Every servo motor needs a rating plate that stays readable for its life. It goes on one side of the painted aluminium housing, where there is a flat area 58 mm wide and 95.8 mm long, between rounded edges.

The text is two columns of ratings, a serial number and a code, and needs about 55 × 30 mm. The surface may reach 117 °C at full power and is wiped with a damp cloth now and then. Nothing may stand out more than 0.5 mm, since motors are mounted side by side. We build 8,000 motors a year, one plate on each.

A metal plate would need rivets through the housing wall or an adhesive anyway, so I use a self-adhesive polyester label, cut on a steel-rule die.

At 60 × 36 mm it holds the 55 × 30 mm text with a margin. It runs lengthwise on the flat and stays 11 mm from each rounded edge, where a label would start to lift. The corners have a 2 mm radius, because a sharp corner peels first.

The film is 0.2 mm thick, within the 0.5 mm allowed. Print and adhesive have to be tested at 117 °C, which is warm for PET in long service.

CAD program (build123d, mm):

```python
"""Label."""

from build123d import *

LABEL_W, LABEL_H, LABEL_T, LABEL_R = 60, 36, 0.2, 2

with BuildPart() as label:
    with BuildSketch():
        RectangleRounded(LABEL_W, LABEL_H, LABEL_R)
    extrude(amount=LABEL_T)

result = label.part
```
